Two upright axial impellers drive the water through a pool robot. I need the part that encloses both, keeps water from slipping back past the blade tips and keeps fingers out from above.

Datum: the deck's top face, midway between the impellers; x aft, y sideways.
- Impeller axes at y = ±48. Each is 79 across, spans heights 8 to 32 and has a screw head up to 35. They turn at 2,800 rpm with 0.3 N m each.
- The deck has tapping holes for 4.2 screws at x = ±40, y = ±96.
- A cable plug with a screwed ring, 25 across, stands up through the deck at (6, 120); fingers must reach round it.
- A soft gasket in the lid comes down to height 54.5 and must be pressed about 1.5 by your rims.

The part is flooded with chlorinated water and comes off for cleaning the impellers. 3,000 a year.

Both impellers share one deck, so both shrouds stand on one 3 mm plate, held by four screws. That keeps them in line with each other and makes one part to remove. ABS, injection moulded.

- **Bore:** about 81 round a 79 impeller leaves 1.0 to 1.2 at the tips.
- **Height:** the rims end at 56, so they press 1.5 into the lid's gasket.
- **Guard:** three rings on four vanes fill the top of each shroud, from height 42 to 53. The gaps are about 8, too narrow for a finger, and the guard clears the screw head by about 7. The vanes are 11 deep but about 47 apart at a radius of 30, so they take only part of the swirl out of the stream.
- **Plate:** 94 × 204, with a bite out of one edge that leaves about 10 round the plug.

The shroud walls taper toward the top, and their feet are rounded by 1.5 where they meet the plate.

CAD program (CadQuery, mm):

```python
"""Impeller cover. Both shrouds on one plate; the vanes and rings on top keep fingers out, and the vanes take out some swirl.
It is drawn in the robot's place: the brief's datum lies at x = -76, y = 0, z = 244."""

import math
import cadquery as cq

DRAFT = 1.0
SKIN = 3.0
WALL = 4.0
SKIN_FILLET = SKIN / 2
SIDES = (-1, 1)
DECK_Z = 240
DECK_TOP = DECK_Z + WALL
CHAMBER_TOP = 300
PUMP_X = -76
PUMP_OUT = 48
IMPELLER_D, TIP_GAP = 79, 1
PUMPS = [(PUMP_X, side * PUMP_OUT) for side in SIDES]
SHROUD_R, SHROUD_TOP, SHROUD_PLATE = IMPELLER_D / 2 + TIP_GAP, CHAMBER_TOP, (94, 204)
VANE_Z = SHROUD_TOP - 14
SHROUD_SCREWS = [(PUMP_X + dx, side * 96) for dx in (-40, 40) for side in SIDES]
SOCKET_AT = (-70, 120)
SOCKET_TOWER_D = 42
GUARD_RINGS, GUARD_VANES = (11.3, 21.4, 31.5), 4  # gaps of about 8 keep fingers out
CLEAR = 4.6


def slope(degrees):
    return math.tan(math.radians(degrees))


def turned(profile):
    """The profile (radius, height) revolved about z."""
    return cq.Workplane("XZ").polyline(profile).close().revolve(360, (0, 0, 0), (0, 1, 0))


def grille(wide, narrow, start):
    """Rings on vanes for the way to or from an impeller; they thin from the height wide to the height narrow, and the vanes begin at the radius start."""
    draft = abs(narrow - wide) * slope(DRAFT)
    thin = 1.1 - draft
    rings = [turned([(r - 1.1, wide), (r + 1.1, wide), (r + thin, narrow), (r - thin, narrow)]) for r in GUARD_RINGS]
    end = SHROUD_R + 2.8
    vane = (
        cq.Workplane("XY", origin=((start + end) / 2, 0, wide))
        .rect(end - start, 2.2)
        .workplane(offset=narrow - wide)
        .rect(end - start - 2 * draft, 2 * thin)
        .loft(ruled=True)
    )
    return rings + [vane.rotate((0, 0, 0), (0, 0, 1), 360 * k / GUARD_VANES) for k in range(GUARD_VANES)]


shroud = turned([
    (SHROUD_R + 1, DECK_TOP),
    (SHROUD_R + 4, DECK_TOP),
    (SHROUD_R + 3.2, SHROUD_TOP),
    (SHROUD_R + 0.1, SHROUD_TOP),
    (SHROUD_R - 0.15, VANE_Z),
    (SHROUD_R + 0.25, DECK_TOP + 4),
])
guard_top = SHROUD_TOP - 3
hub = turned([(0, VANE_Z), (2.5 + (guard_top - VANE_Z) * slope(DRAFT), VANE_Z), (2.5, guard_top), (0, guard_top)])
for piece in [hub, *grille(VANE_Z, guard_top, 0.1)]:
    shroud = shroud.union(piece)

cover = (
    cq.Workplane("XY", origin=(PUMP_X, 0, DECK_TOP))
    .rect(*SHROUD_PLATE)
    .extrude(SKIN)
    .edges("|Z")
    .fillet(6)
)
for spots, d in ((PUMPS, 2 * SHROUD_R + 4), (SHROUD_SCREWS, CLEAR), ([SOCKET_AT], SOCKET_TOWER_D + 4)):
    cover = cover.cut(cq.Workplane("XY", origin=(0, 0, DECK_TOP)).pushPoints(spots).circle(d / 2).extrude(SKIN))
for x, y in PUMPS:
    cover = cover.union(shroud.translate((x, y, 0)))

# the inside corners between the shrouds and the plate
cover = (
    cover.edges("%CIRCLE")
    .filter(lambda e: abs(e.Center().z - (DECK_TOP + SKIN)) < 0.01 and e.radius() > SHROUD_R)
    .fillet(SKIN_FILLET)
)

result = cover
```
